- Job: hang a soft gripper from a robot arm and close the top of its driver box.
- Datum: centre of the box's rim, z up.
- Box below: 73 mm square, walls 2.5 mm. A tongue 20 × 1.2 mm, 1.6 mm high, stands at the middle of each side, 34.6 mm from centre. M5 nuts wait at (-40.7, ±32) and (32, ±40.7). The box holds 7 kV; a guard 1.2 mm thick lies inside the rim, flush with it, and shuts it. A rubber grommet 9 mm across stands 1.5 mm above the guard at (14, 0).
- Arm above: face 63 mm across, at z = 29. Four M6 threads on a 50 mm circle, on the x and y axes; 31.5 mm pilot bore; 6 mm pin hole on the same circle at 45°.
- M6 low-head screws, 12 mm long under heads of 10 × 4 mm, go in from below at 3.3 kN each. Steel sleeves 9 mm across and 5 mm long are available.
- A plug 5.5 mm across and 16 mm long passes up at (14, 0), and its wires leave sideways.
- Hanging load: 0.46 kg. Dry laboratory.
- 10 a year.

The arm's screws have to be reached from below, and wires must leave sideways, so I keep the middle open: a 5 mm lid, four legs 18 mm high and a 6 mm disc. The screws, 16 mm long with their heads, come in sideways between the legs with 2 mm to spare. The plug, 16 mm long too, has the same room above the lid. The legs taper from 19.5 mm square at the box's corners to 10 mm under the disc.

Ten a year suit PETG filament printing, on the lid, with supports under the disc. PETG would creep under 3.3 kN, so 9 mm holes take the steel sleeves. Seats 1 mm deep leave exactly the sleeves' 5 mm. Holes of 7 mm in the lid let the hex key through before the box is hung; the guard keeps the box shut under them.

The pilot boss is 31.3 mm and the pin 5.8 mm across, 0.2 mm under their bores, both with a lead-in. Grooves 1.6 mm wide and 2 mm deep take the box's tongues. A 10 mm hole passes the plug and clears the grommet by 0.5 mm all round.

The part in build123d (millimetres):

```python
"""Flange adapter. Lid of the driver box, four legs and the disc that meets the arm."""

from build123d import *

DISC_T = 6
LEG_H = 18
LID_T = 5
WALL = 2.5
PLAY = 0.2
LEAD_IN = 0.5
CLEAR = {2: 2.4, 3: 3.4, 5: 5.5}
NUT = {2: (4, 1.6), 3: (5.5, 2.4), 5: (8, 4.7), 6: (10, 3.2)}
DISC_D, BOLT_CIRCLE = 63, 50
PILOT_D, PILOT_H = 31.5, 2.5
FLANGE_PIN_D, FLANGE_PIN_H, FLANGE_PIN_ANGLE = 6, 4, 45
LEG_TOP_W, LEG_R = 45, 1.5
WINDOW_TOP, WINDOW_FOOT = 25, 34
HEAD_SEAT_D = 10.6
HEAD_SEAT = 1
LIMITER_D = 9
KEY_HOLE_D = 7  # lets the hex key through the lid
GROMMET_AT = (14, 0)
LEAD_HOLE_D = 10  # passes the wrist plug through the lid and clears the grommet
BOX_W = 73
LUG_R = 4.5
LUG_OUT = BOX_W / 2 + NUT[5][0] / 2 + PLAY
LUG_ALONG = BOX_W / 2 - LUG_R
LID_LUGS = [(-LUG_OUT, -LUG_ALONG, 180), (-LUG_OUT, LUG_ALONG, 180), (LUG_ALONG, -LUG_OUT, -90), (LUG_ALONG, LUG_OUT, 90)]
TONGUE_L, TONGUE_W, TONGUE_H = 20, 1.2, 1.6
UP = (Align.CENTER, Align.CENTER, Align.MIN)


def lug_outline(lugs):
    with BuildSketch() as outline:
        for x, y, angle in lugs:
            with Locations(Location((x, y), angle)):
                Circle(LUG_R)
                Rectangle(LUG_R + 1, 2 * LUG_R, align=(Align.MAX, Align.CENTER))
    return outline.sketch


disc_z = LID_T + LEG_H
with BuildPart() as adapter:
    for turn in range(0, 360, 90):
        for z, window, width in ((LID_T, WINDOW_FOOT, BOX_W), (disc_z, WINDOW_TOP, LEG_TOP_W)):
            with BuildSketch(Plane.XY.offset(z).rotated((0, 0, turn))):
                with Locations((window / 2, window / 2)):
                    RectangleRounded(*[(width - window) / 2] * 2, LEG_R, align=(Align.MIN, Align.MIN))
        loft(ruled=True)
    with BuildSketch():
        Rectangle(BOX_W, BOX_W)
        add(lug_outline(LID_LUGS))
        with Locations(*[lug[:2] for lug in LID_LUGS]):
            Circle(CLEAR[5] / 2, mode=Mode.SUBTRACT)
        with PolarLocations(BOLT_CIRCLE / 2, 4):
            Circle(KEY_HOLE_D / 2, mode=Mode.SUBTRACT)
        with Locations(GROMMET_AT):
            Circle(LEAD_HOLE_D / 2, mode=Mode.SUBTRACT)
    extrude(amount=LID_T)
    # Grooves for the box's tongues
    with BuildSketch():
        with PolarLocations(BOX_W / 2 - WALL + TONGUE_W / 2, 4):
            Rectangle(TONGUE_W + 2 * PLAY, TONGUE_L + 2 * PLAY)
    extrude(amount=TONGUE_H + 2 * PLAY, mode=Mode.SUBTRACT)
    with BuildSketch(Plane.XY.offset(disc_z)):
        Circle(DISC_D / 2)
        with PolarLocations(BOLT_CIRCLE / 2, 4):
            Circle(LIMITER_D / 2, mode=Mode.SUBTRACT)
    extrude(amount=DISC_T)
    chamfer(adapter.edges().group_by(Axis.Z)[-1].group_by(SortBy.RADIUS)[0], 0.3)
    with BuildSketch(Plane.XY.offset(disc_z)):
        with PolarLocations(BOLT_CIRCLE / 2, 4):
            Circle(HEAD_SEAT_D / 2)
    extrude(amount=HEAD_SEAT, mode=Mode.SUBTRACT)
    with Locations((0, 0, disc_z + DISC_T)):
        Cylinder((PILOT_D - PLAY) / 2, PILOT_H, align=UP)
        chamfer(adapter.edges().group_by(Axis.Z)[-1], LEAD_IN)
        with PolarLocations(BOLT_CIRCLE / 2, 1, FLANGE_PIN_ANGLE):
            Cylinder((FLANGE_PIN_D - PLAY) / 2, FLANGE_PIN_H, align=UP)
        chamfer(adapter.edges().group_by(Axis.Z)[-1], LEAD_IN)

result = adapter.part
```
